A pinion of module 0.6 with 18 teeth and 20° pressure angle drives the arm of a vial tray in and out by 123 mm, with up to 7.4 N, through a rack fixed under the arm's beam. With the arm fully out, x runs outward and y sideways from the pinion's axis, and depths count from the beam's underside: the pinion's teeth lie 5.5 to 12 mm down, a circuit board 10.4 mm down. The beam offers 2.4 mm screw holes at x -1, 58 and 117 and reamed 3 mm holes at x 6, 65 and 110, all at y 10. A magnet, 4 mm across and 2 mm thick, must travel with the rack at (133.5, 2.5) and face down to a sensor on that board; the yearly quantity is 3,000.

Acetal runs dry against a pinion, and a mould gives teeth, fixings and magnet seat in one piece. There are 72 teeth, enough for the stroke and three spare pitches at each end. They are 4.2 mm wide and end 0.7 mm above the board. At 7.4 N the root stress stays under 10 MPa.

The mesh depends on the distance from the pinion, so three moulded dowels enter the beam. The middle one fits its reamed hole all round; the outer two must locate sideways only, so that a rack that shrinks a little in length still fits. In round holes they would not: even cut to diamonds 2.2 mm wide, they would touch after 0.014 mm of play lengthwise, while a change of 0.2% in shrinkage shifts an outer dowel by 0.12 mm from the middle one. The beam's designer is therefore asked to turn the holes at x 6 and 110 into slots along x, 3 mm wide and 3.6 mm long, in which plain round dowels have 0.31 mm of play each way; the middle hole stays round. The same designer is asked for 2.8 mm screw holes at x -1 and 117, because the same change shifts the boss at x -1 by 0.13 mm, and a 2.2 mm screw has only 0.1 mm of play in a 2.4 mm hole. The beam has neither the slots nor the larger screw holes yet, and must get both before rack and beam are made. Three 5 mm bosses, 5.5 mm high, stand against the beam and take tapping screws from above in 1.85 mm pilots. A 2.2 mm flange joins bosses, dowels and teeth.

At the outer end the flange widens into a tab over the sensor's path. The magnet goes into its pocket from below, and a 0.5 mm lip is staked over it with heat. A lip moulded closed, with a mouth of 3.2 mm, would neither release the mould's core nor let the magnet in. The pocket is therefore moulded open at 4.06 mm and 2.5 mm deep, inside a standing rim 0.5 mm high and 0.4 mm thick. A hot tip presses the rim inward over the magnet: it holds 2.8 mm³, and a lip with a mouth of 3.2 mm takes 2.5 mm³.

The part in build123d (millimetres):

```python
"""Gear rack, placed as with the arm fully out: the pinion's axis is at x 27, y 0, the beam's underside at z 25, and z points up."""

import math
from build123d import *

DOWEL_D = 3
PINION_X = 27
REACH = 123
MODULE = 0.6
PINION_TEETH = 18
RACK_Z, RACK_TOP, RACK_BACK, RACK_FLANGE = 15.3, 19.5, 12.7, 2.2
RACK_SCREWS, RACK_DOWELS, RACK_MAGNET = [(x, 10) for x in (26, 85, 144)], [(x, 10) for x in (33, 92, 137)], (160.5, 2.5)
PITCH_R = MODULE * PINION_TEETH / 2
BEAM_Z = 25
MAGNET_T = 2
POCKET_R = 2.03
LIP_T = 0.5
STAKE_RIM = 0.4


def tan(degrees):
    return math.tan(math.radians(degrees))


def peg(d, height, draft=1):
    """A round post on z = 0 that narrows toward its free end; a negative height hangs down."""
    return Solid.make_cone(d / 2, d / 2 - abs(height) * tan(draft), abs(height), Plane(origin=(0, 0, 0), z_dir=(0, 0, height)))


def revolved(*points):
    """A round body about z from its (radius, height) outline."""
    with BuildPart() as p:
        with BuildSketch(Plane.XZ):
            Polygon(*points, align=None)
        revolve(axis=Axis.Z)
    return p.part


def dowel(gap):
    """A moulded pin that crosses a gap into a reamed hole, or into a slot that leaves it free along x."""
    return peg(DOWEL_D + 2 * gap * tan(0.6) - 0.02, gap + 1.8, 0.6)


def magnet_pocket():
    """Entered from z = 0; drawn open, as moulded, with room for the lip that is heat-staked over the magnet."""
    return revolved((0, -1), (POCKET_R, -1), (POCKET_R, LIP_T + MAGNET_T), (0, LIP_T + MAGNET_T))


RACK_POCKET = Pos(*RACK_MAGNET, RACK_TOP - RACK_FLANGE)

pitch, root, flange = math.pi * MODULE, PITCH_R + 1.25 * MODULE, RACK_FLANGE
start, end = PINION_X - 3 * pitch, PINION_X + REACH + 3 * pitch
with BuildPart() as p:
    with BuildSketch(Plane.XY.offset(RACK_Z)):
        Polygon((start - 1, root), (end + 1, root), (end + 1, root + 1.8), (start - 1, root + 1.8), align=None)
        with Locations([(start + i * pitch, root) for i in range(int((end - start) / pitch) + 1)]):
            Trapezoid(pitch / 2 + 2.5 * MODULE * tan(20), 2.25 * MODULE, 70, rotation=180, align=(Align.CENTER, Align.MIN))
    extrude(amount=RACK_TOP - RACK_Z)
    with BuildSketch(Plane.XY.offset(RACK_TOP)):
        Polygon((start - 1, root), (RACK_MAGNET[0] - 3.5, root), (RACK_MAGNET[0] - 3.5, -1), (RACK_MAGNET[0] + 3.5, -1),
                (RACK_MAGNET[0] + 3.5, RACK_BACK), (start - 1, RACK_BACK), align=None)
    extrude(amount=-flange)
    with Locations((*RACK_MAGNET, RACK_TOP)):
        add(peg(6.6, 1.5))
    add(RACK_POCKET * peg(2 * (POCKET_R + STAKE_RIM), -LIP_T))  # the rim that becomes the lip
    add(RACK_POCKET * magnet_pocket(), mode=Mode.SUBTRACT)
    with Locations([(x, y, RACK_TOP) for x, y in RACK_SCREWS]):
        add(peg(5, BEAM_Z - RACK_TOP))
    with Locations([(x, y, RACK_TOP) for x, y in RACK_DOWELS]):
        add(dowel(BEAM_Z - RACK_TOP))
    with Locations([(x, y, BEAM_Z) for x, y in RACK_SCREWS]):
        add(peg(1.85, RACK_TOP - flange - BEAM_Z, 0.5), mode=Mode.SUBTRACT)

result = p.part
```
